- Connects a robot's roll gear to the spline nut that turns its tool shaft.
- Datum: the gear's output face, z = 0, down positive.
- Gear output: 76 mm across, with a centring recess of 40 mm, 2 mm deep, and twelve M4 threads, 6 mm deep, on a 57 mm circle. The gear's fast input shaft, 35 mm across, projects 1 mm past the face.
- Spline nut: flange of 62 mm seated at z = 25, six M5 screws on a 52 mm circle, and a 36 mm spigot that reaches 5 mm up. The 25 mm tool shaft runs through.
- Peak torque 98 N m; speed up to 684°/s.
- For setting zero, a flat gauge about 3 mm thick must locate its angle from the side.
- Make 400 a year.

Both neighbours must run on one axis, so pilot, seat and bore are turned in one chucking from aluminium 6061.

The body is 70 mm across and 25 mm high. A 39.96 mm pilot, 1.8 mm high, centres it in the gear without touching the recess's floor. The 36 mm bore takes the spline nut's spigot and leaves 0.5 mm round the fast input shaft.

Twelve M4 screws go up into the gear. Their heads sink 5.5 mm, so the spline nut's flange can lie flat over them. They are turned 15° from the six M5 threads, which leaves about 1.3 mm between a thread and the nearest sink.

Torque passes by friction. Six M5 screws at 7 kN hold 6 × 7,000 × 0.12 × 0.026 = 131 N m against 98. The margin is modest, so they need a torque wrench.

A slot in the rim, 3.2 mm wide, 6 mm high and about 3 mm deep, takes the zero gauge.

The model, in build123d:

```python
"""Spline nut holder. Here z = 0 lies on the spline nut's flange and z counts up, so the gear's output face is at z = 25."""

import math
from build123d import *

PITCH = {3: 0.5, 4: 0.7, 5: 0.8, 6: 1, 8: 1.25, 10: 1.5, 12: 1.75}
CORE = {3: 2.5, 4: 3.3, 5: 4.2, 6: 5, 8: 6.8, 12: 10.2}
CLEAR = {3: 3.4, 4: 4.5, 5: 5.5, 6: 6.6, 8: 9, 10: 11}
PILOT_PLAY = 0.04
LEAD_IN = 0.5
NOTCH_W, NOTCH_DEPTH = 3.2, 3  # the zero slot in the rim
ROLL_N = 12
ROLL_OUTPUT_PCD = 57
ROLL_PILOT_D = 40
ROLL_PILOT_DEPTH = 2
HOLDER_D, HOLDER_H, HOLDER_BORE, HOLDER_SINK, HOLDER_TURN, HOLDER_MARK_H = 70, 25, 36, (7.5, 5.5), 15, 6  # carries the spline nut under the output
SPLINE_PCD = 52
SPLINE_N = 6
SPLINE_THREAD = 5
SPLINE_THREAD_DEPTH = 11.5


def ring(pcd, count, start=0):
    """Points on a bolt circle."""
    return on_circle(pcd, [start + 360 * k / count for k in range(count)])


def on_circle(pcd, angles):
    return [(pcd / 2 * math.cos(math.radians(a)), pcd / 2 * math.sin(math.radians(a))) for a in angles]


ROLL_OUTPUT_SCREWS, SPLINE_SCREWS = ring(ROLL_OUTPUT_PCD, ROLL_N, HOLDER_TURN), ring(SPLINE_PCD, SPLINE_N)
DOWN = (Align.CENTER, Align.CENTER, Align.MAX)


def below(z, points):
    return [Pos(x, y, z) * Rot(180, 0, 0) for x, y in points]


def bore(places, d, depth):
    with Locations(*places):
        Cylinder(d / 2, depth, align=DOWN, mode=Mode.SUBTRACT)


def tap(places, m, depth):
    """A blind thread, with its core hole two pitches deeper."""
    bore(places, m, depth)
    bore(places, CORE[m], depth + 2 * PITCH[m])


def turned(profile, mode=Mode.ADD):
    """Revolves a half section of (diameter, z) corners about z."""
    with BuildSketch(Plane.XZ) as half:
        Polygon(*[(d / 2, z) for d, z in profile], align=None)
    revolve(half.sketch, Axis.Z, mode=mode)


def cutter_run(points, d):
    """What a cutter of that diameter sweeps on its way through the points."""
    with BuildSketch() as swept:
        for a, b in zip(points, points[1:]):
            with Locations(((a[0] + b[0]) / 2, (a[1] + b[1]) / 2)):
                SlotCenterToCenter(math.dist(a, b), d, rotation=math.degrees(math.atan2(b[1] - a[1], b[0] - a[0])))
    return swept.sketch


def holder_mark():
    """Where the cutter's centre starts and ends as it mills the zero slot, which takes the flat gauge."""
    return [(HOLDER_D / 2 - NOTCH_DEPTH / 2, 0), (HOLDER_D / 2 + NOTCH_W, 0)]


pilot, tip, c = ROLL_PILOT_D - PILOT_PLAY, HOLDER_H + ROLL_PILOT_DEPTH - 0.2, LEAD_IN
with BuildPart() as holder:
    turned([(HOLDER_BORE, c), (HOLDER_BORE + 2 * c, 0), (HOLDER_D - 2 * c, 0), (HOLDER_D, c), (HOLDER_D, HOLDER_H - c), (HOLDER_D - 2 * c, HOLDER_H), (pilot, HOLDER_H),
            (pilot, tip - 0.3), (pilot - 0.6, tip), (HOLDER_BORE, tip)])
    bore(below(0, ROLL_OUTPUT_SCREWS), CLEAR[4], HOLDER_H)
    bore(below(0, ROLL_OUTPUT_SCREWS), *HOLDER_SINK)
    tap(below(0, SPLINE_SCREWS), SPLINE_THREAD, SPLINE_THREAD_DEPTH)
    extrude(cutter_run(holder_mark(), NOTCH_W), HOLDER_MARK_H, mode=Mode.SUBTRACT)

result = holder.part
```
